This is the body of a robot arm's shoulder joint, in a kitchen full of frying fumes; 1,000 are needed a year. The joint's axis is z, with z = 0 at the seam to the previous link. A drive stack, 85 mm in diameter up to z = 16 and 104 mm from there, fills z = 3 to 41, located behind that by an 88 mm pilot; twelve M4 screws on a 96 mm circle, with 7 mm heads at z = 12 to 16, reach 10 mm past it, and a 4 mm dowel on that circle clocks it. A 106 mm lip seal sits at z = 5.8 to 9.8. The next link leaves along x at z = 77: its 100 mm spigot spans x = 62 to 74, with thirty M3 threads and a dowel at x = 70. A cap, 116 mm across, closes the outer corner on the plane z = 90 + x; an M3 screw at z = 51 holds its back to a flat on this part at x = -53.3, and its other two screws go into the drive. The joint carries 140 Nm lastingly, 217 Nm in starts and stops, and up to 395 Nm for a moment when the brake or a collision stops it.

The part must turn a drive's torque through a right angle and still open for wiring. I cast it as a mitred bend in A356-T6, in a metal die over a sand core, since milling it from solid would waste most of a 5.4 kg block.

The skin is 6 mm thick. Inside, a barrel grows between z = 41 and 55, to 14 mm thick together with the skin at the sides and to 10.8 mm where it stands free toward the branch. Its front face is the shoulder that the stack is clamped to, and the M4 threads run right through it. The 104.5 mm bore clears the gear, so only the 88 mm bore centres the drive.

The branch ends in a 12 mm deep socket with countersinks for the screws, an O-ring groove behind them and a keyway. Its neck is cut to 111 mm so that a cover band can lie over the screw heads. The 45° opening weakens the bend most at its edge: I estimate 36 MPa there at 140 Nm, 56 MPa at 217 Nm and 103 MPa at 395 Nm. The yield of 180 is the limit for the rare stop at 395 Nm. Starts and stops repeat, and under them A356-T6 lasts to about 90 MPa from a metal die but only 60 from sand, so the margin is thin on the cored inside. Both are to be proved by a load test, with the 217 Nm repeated.

The part in build123d (millimetres):

```python
"""Large housing."""

from dataclasses import dataclass
from functools import cache
from math import sqrt
from build123d import *

PITCH = {2.5: 0.45, 3: 0.5, 4: 0.7, 5: 0.8, 6: 1, 8: 1.25}
TAP_DRILL = {2.5: 2.05, 3: 2.5, 4: 3.3, 5: 4.2, 6: 5, 8: 6.8}
CLEARANCE = {2.5: 2.9, 3: 3.4, 4: 4.5, 5: 5.5, 6: 6.6, 8: 9}
CENTRE = 0.01
EDGE = 0.5
CAST_R = 2
NECK_ROOT, NECK_END, MOUTH = -3.5, 4, 4.4
SOCKET_END = -8
SEAM_GROOVE = (1.15, -6.4, -4.4)
KEY = (3, 8)
KEYWAY = 2.4
KEYWAY_R = 1
KEY_FLOOR = -KEY[0] / 2 - 0.3
BAND_T = 2.5
SEAM_SINK = 6.8
MARK_W, MARK_OUT, MARK_L = 1.5, 0.3, 5  # index grooves: the cutter, and how far its centre stands off the skin
BRANCH_MARK = 90
PAD_DEPTH = 4.7
GEAR_FACE = 3
FLANGE_BACK = -5
STANDOFF, CAP_POST, BOARD_T = 15, 25, 1.6
RING_T = 5
RING_GAP = 1.4
OUTPUT_RING_SET, MOTOR_RING_SET = 1, 0.3  # travel each way: with the board on, each ring is slid onto a 0.5 mm gauge on its head and locked
SEAL_W = 4
OUTPUT_SEAL_AT = 5.8
CLOCK_ANGLE = 90
PIN_DEPTH = 5
PIN_SPARE = 1
FET_T = 1
GAP_PAD = (36, 7, 1)


@dataclass(frozen=True)
class Core:
    """Shaft, brake, encoders and board, shared by the joints of one family"""
    name: str
    tube: float
    bore: float  # of the motor shaft
    steady: tuple  # bearing that centres the tube in the motor's code ring
    nose: float
    nose_seal: tuple  # outside, width
    front: tuple  # bearing: bore, outside, width
    rear: tuple
    rotor_seat: float
    flats: float
    circle: float  # of the brake screws and standoffs
    screw: float
    magnet: float  # height of the brake's magnet body
    board: float
    board_pins: tuple  # angles
    waves: int  # of the bearings' spring

    def __post_init__(self):
        vars(self).update(tail=self.rear[0] - 1, wave_circle=self.nose + 5, seal=self.front[1] + 1,
                          brake=self.circle + 5.5, board_flat=self.board / 2 - 4, nose_seal_at=GEAR_FACE - self.nose_seal[1])


@dataclass(frozen=True)
class Size:
    """One size of joint. z runs from its output seam toward the cap, x along its side branch."""
    name: str
    d: float
    rise: float  # seam to the branch's axis
    reach: float  # axis to the branch's seam
    cap_offset: float  # of the cap's 45 degree parting above the crossing of the axes
    top: float  # of the facet, on the axis
    facet: tuple  # from x, to x, half width
    drain: tuple  # of the notch by which a screw well runs out through the facet's edge: angle, length
    wall: float
    spigot: float
    seam_screws: int
    seam_length: int  # of those screws
    pin: tuple  # dowels of the gear: diameter, length
    key: float  # angle of the seam's dowel
    pin_turn: float  # angle of the gear's first dowel
    gear: tuple  # outside, length, width of the outer ring, bolt circle
    spline: tuple  # circular spline: outside, pitch diameter, width, bolt circle
    gear_ring: float  # bore of the O-ring between it and the output flange
    bolt: float
    bolts: int
    bolt_length: float
    plate: float
    motor: tuple  # stator, rotor, length, end winding
    shrink: float  # of the stator; about half is left when the carrier is 60 K warmer
    cup: float
    core: Core
    ratio: int
    bolt_sink: float = 0  # counterbores in the gear's outer ring, which keep its screws' heads behind the turning seal land

    def __post_init__(self):
        gear_end = GEAR_FACE + self.gear[1]
        plate_end = gear_end + self.plate
        shoulder = plate_end + self.plate
        bearing_at = plate_end - 2 - self.core.front[2]
        stator_at = plate_end + 2
        floor = stator_at + self.motor[2] + 1
        back = floor + self.plate + 1
        board_at = back + self.core.magnet + STANDOFF
        vars(self).update(r=self.d / 2, neck=self.d - 2 * BAND_T, bore=self.gear[0] + 0.5, barrel=self.d - 6.4, gear_end=gear_end,
                          plate_end=plate_end, shoulder=shoulder, back_screw=shoulder + 10, barrel_end=shoulder + 14,
                          stator_at=stator_at, iron_at=stator_at + self.motor[3], iron_end=floor - 1 - self.motor[3], floor=floor,
                          back=back, wave_end=GEAR_FACE + self.spline[2] - 1, magnet_end=back + self.core.magnet, board_at=board_at,
                          shaft_end=board_at - RING_GAP - self.core.steady[2] - 0.5 - MOTOR_RING_SET, ring_at=board_at + BOARD_T + RING_GAP,
                          tube_end=board_at + BOARD_T + RING_GAP + RING_T + OUTPUT_RING_SET, seal=self.spigot + 6, gear_pilot=self.spline[0] - 2, seam_ring=self.spigot - 0.5,
                          bearing_at=bearing_at, bearing_end=bearing_at + self.core.front[2], nose_at=bearing_at - SEAL_W - 3,
                          clock_pin=2 * self.plate + 8, bridge_top=board_at - FET_T - GAP_PAD[2],
                          post_end=board_at + BOARD_T + CAP_POST, flange_seat=FLANGE_BACK + self.bolt + 0.5, gear_seat=gear_end - self.gear[2] + self.bolt_sink)


LARGE_CORE = Core("Large", tube=15, bore=18, steady=(15, 21, 4), nose=20, nose_seal=(26, 4), front=(30, 42, 7), rear=(25, 37, 7), rotor_seat=34, flats=22,
                  circle=70, screw=3, magnet=10, board=80, board_pins=(150, 340), waves=4)
LARGE = Size("Large", d=116, rise=77, reach=70, cap_offset=13, top=128, facet=(-54, 33, 50), drain=(70, 25), wall=6, spigot=100, seam_screws=30, seam_length=10, pin=(4, 10), key=294, pin_turn=0,
             gear=(104, 30, 17, 96), spline=(85, 63, 12, 77), gear_ring=66, bolt=4, bolts=12, bolt_length=35, plate=4, motor=(80, 50, 28, 5), shrink=0.1, cup=88, core=LARGE_CORE, ratio=121)


def section(points, plane=Plane.XZ):
    """Half section for a revolve, from (diameter, height) corners."""
    with BuildSketch(plane) as sketch:
        with BuildLine():
            Polyline(*[(d / 2, z) for d, z in points], close=True)
        make_face()
    return sketch.sketch


def annulus(inner, outer, z0, z1, plane=Plane.XZ):
    return section([(inner, z0), (outer, z0), (outer, z1), (inner, z1)], plane)


def stepped(start, steps, inside=False, edge=EDGE):
    """Corners of a turned contour from (diameter, up to z) steps, with every standing edge chamfered."""
    way, points = -1 if inside else 1, []
    for k, (d, end) in enumerate(steps):
        first, last = (min(edge, way * (d - steps[n][0]) / 4) if 0 <= n < len(steps) else edge for n in (k - 1, k + 1))
        first, last = (min(c, 0.4 * (end - start)) for c in (first, last))
        points += [(d - 2 * way * first, start), (d, start + first)] if first > 0 else [(d, start)]
        points += [(d, end - last), (d - 2 * way * last, end)] if last > 0 else [(d, end)]
        start = end
    return points


def turned(contours):
    outside, inside = contours
    return section(outside + inside[::-1])


def frame(origin, x, z):
    return Plane(origin, x_dir=x, z_dir=z).location


def circle_of(diameter, z, angles, down=False):
    """Places on a bolt circle; their z points out of the face. A count in place of angles starts half a step from x."""
    angles = [(k + 0.5) * 360 / angles for k in range(angles)] if isinstance(angles, int) else angles
    return [Rot(0, 0, a) * Pos(diameter / 2, 0, z) * Rot(180 * down, 0, 0) for a in angles]


def radial(diameter, z, angles):
    """Places round a cylinder; their z points outward."""
    angles = [k * 360 / angles for k in range(angles)] if isinstance(angles, int) else angles
    return [Rot(0, 0, a) * Pos(diameter / 2, 0, z) * Rot(0, 90, 0) for a in angles]


def drill_depth(d, depth):
    return depth + 2 * PITCH[d]


@cache
def tapped(d, depth):
    """A blind tapped hole under z = 0, with its tap drill."""
    core, end = TAP_DRILL[d], drill_depth(d, depth)
    with BuildPart() as hole:
        revolve(section([(0, 0.2), (d, 0.2), (d, -depth), (core, -depth), (core, -end), (0, -end - 0.3 * core)]), Axis.Z)
    return hole.part


@cache
def drilled(d, depth, sink=0):
    """A plain or countersunk hole under z = 0."""
    mouth = [(0, 1), (sink + 2, 1), (d, (d - sink) / 2)] if sink else [(0, 0.2), (d, 0.2)]
    with BuildPart() as hole:
        revolve(section([*mouth, (d, -depth), (0, -depth)]), Axis.Z)
    return hole.part


def reamed(d, depth):
    """A blind dowel hole under z = 0, a little deeper than its dowel goes."""
    return drilled(d, depth + PIN_SPARE)


def holes(tool, places):
    add([place * tool for place in places], mode=Mode.SUBTRACT)


def socket_screws(j, seam=Location()):
    return [seam * place for place in radial(j.neck, 0, j.seam_screws)]


@cache
def socket_cut(j):
    """What is machined off a link's end to give the neck, the socket and its chamfer."""
    with BuildPart() as cut:
        revolve(section([(j.neck, NECK_ROOT), (j.d + 4, NECK_ROOT), (j.d + 4, NECK_END + 3), (0, NECK_END + 3), (0, SOCKET_END), (j.spigot, SOCKET_END),
                         (j.spigot, NECK_END - EDGE), (j.spigot + 2 * EDGE, NECK_END), (j.neck, NECK_END)]), Axis.Z)
    return cut.part


def keyway(j, seam, mark=None):
    """The keyway for the spigot's dowel, inside the neck and under the spigot's collar, and the index groove beside the band"""
    with BuildSketch(Plane.XY.offset(KEY_FLOOR)) as slot:
        with Locations((j.spigot / 2, 0)):
            RectangleRounded(2 * KEYWAY, KEY[0] + 2 * CENTRE, KEYWAY_R)
    holes(Solid.extrude(slot.sketch.face(), (0, 0, NECK_END - KEY_FLOOR + 1)), [seam * Rot(0, 0, j.key)])
    if mark:
        holes(drilled(MARK_W, MARK_L), [seam * circle_of(j.d + 2 * MARK_OUT, NECK_ROOT, [mark])[0]])


def seam_groove(j):
    """Root and flanks of a socket's O-ring groove"""
    return j.spigot + 2 * SEAM_GROOVE[0], *SEAM_GROOVE[1:]


def seam_features(j, seam, mark=None):
    """Countersinks, O-ring groove and keyway of a socket."""
    holes(drilled(CLEARANCE[3], 8, SEAM_SINK), socket_screws(j, seam))
    holes(Solid.revolve(annulus(0, *seam_groove(j)).face(), 360, Axis.Z), [seam])
    keyway(j, seam, mark)


def socket(j, seam, mark=None):
    holes(socket_cut(j), [seam])
    seam_features(j, seam, mark)


@cache
def socket_boss(j, wall, stock=1.5):
    """The cast ring that a socket is bored from, rounded into the link's wall."""
    bore, root, low = j.spigot / 2 - stock, j.r - wall + 0.1, SOCKET_END - CAST_R - 0.2
    with BuildPart() as boss:
        with BuildSketch(Plane.XZ) as ring:
            Polygon((bore, SOCKET_END), (root, SOCKET_END), (root, low), (j.r - 1, low), (j.r - 1, NECK_END + stock), (bore, NECK_END + stock), align=None)
            fillet(ring.vertices().sort_by_distance((root, SOCKET_END))[0], CAST_R)
        revolve(axis=Axis.Z)
    return boss.part


def branch(j):
    return frame((j.reach, 0, j.rise), (0, 0, -1), (1, 0, 0))


def parting(j):
    return Plane((0, 0, j.rise + j.cap_offset), x_dir=(1, 0, 1), z_dir=(-1, 0, 1))


@cache
def mitre(j, r, z0, x1):
    """Barrel and branch as one mitred bend, blended at the corner."""
    down, out = j.rise - j.r - 5, j.reach - j.r - 4
    planes = [Plane((out * t * t, 0, j.rise - down * (1 - t) ** 2), x_dir=(-1, 0, 1), z_dir=(1, 0, 1)) for t in (0, 0.25, 0.5, 0.75, 1)]
    ovals = [Face(Wire([Edge.make_ellipse(r * sqrt(2), r, plane)])) for plane in planes]
    with BuildPart() as bend:
        loft(ovals)
        extrude(ovals[0], 250, dir=(0, 0, -1))
        extrude(ovals[-1], 250, dir=(1, 0, 0))
        split(bisect_by=Plane.XY.offset(z0))
        split(bisect_by=Plane.YZ.offset(x1), keep=Keep.BOTTOM)
    return bend.part


@cache
def barrel(j, stock=0):
    """The ring inside a housing that takes the cartridge"""
    bores = [(j.bore - 2 * stock, j.shoulder - stock), (j.cup - 2 * stock, j.barrel_end)]
    inside = stepped(MOUTH - stock, bores, inside=True)[:-2] + bores[-1:]
    with BuildPart() as ring:
        revolve(turned(([(j.barrel, MOUTH - stock), (j.barrel, j.barrel_end)], inside)), Axis.Z)
        with Locations((PAD_DEPTH - j.r, 0, j.back_screw - 6)):
            Box(10, 40, 20, align=(Align.MAX, Align.CENTER, Align.MIN), mode=Mode.SUBTRACT)
    return ring.part


def zero_mark(j):
    """Ends of the index groove on a housing's back, on the centre line of its ball cutter."""
    return [Vector(-j.r - MARK_OUT, 0, MOUTH + z) for z in (-1, MARK_L)]


def clock_place(j, z):
    """The one dowel that lines up housing, carrier, front plate and gear"""
    return circle_of(j.gear[3], z, [CLOCK_ANGLE], down=True)


def gear_thread(j):
    """The large housing's threads run through its barrel, outside the gear's O-ring; the others are blind"""
    return j.barrel_end - j.shoulder + 3 * PITCH[j.bolt] if j is LARGE else j.gear_seat + j.bolt_length - j.shoulder + 1.2


j = LARGE

end = j.reach + NECK_END
with BuildPart() as part:
    add(mitre(j, j.r, MOUTH, end))
    split(bisect_by=parting(j), keep=Keep.BOTTOM)
    add(mitre(j, j.r - j.wall, 0, end + 5), mode=Mode.SUBTRACT)
    add(barrel(j))
    add(branch(j) * socket_boss(j, j.wall))
    socket(j, branch(j), BRANCH_MARK)
    revolve(annulus(0, j.bore, MOUTH, j.shoulder), Axis.Z, mode=Mode.SUBTRACT)
    holes(drilled(j.seal, OUTPUT_SEAL_AT + SEAL_W - MOUTH, j.seal + 1.2), [Pos(0, 0, MOUTH) * Rot(180, 0, 0)])  # seat of the output seal
    holes(reamed(j.bolt, PIN_DEPTH), clock_place(j, j.shoulder))
    holes(tapped(j.bolt, gear_thread(j)), circle_of(j.gear[3], j.shoulder, j.bolts, down=True))
    holes(drilled(3, j.r - j.cup / 2), radial(j.d - 2 * PAD_DEPTH, j.back_screw, [180]))
    start, stop = zero_mark(j)
    with Locations(stop):
        Sphere(MARK_W / 2, mode=Mode.SUBTRACT)
        Cylinder(MARK_W / 2, (stop - start).length, align=(Align.CENTER, Align.CENTER, Align.MAX), mode=Mode.SUBTRACT)

result = part.part
```
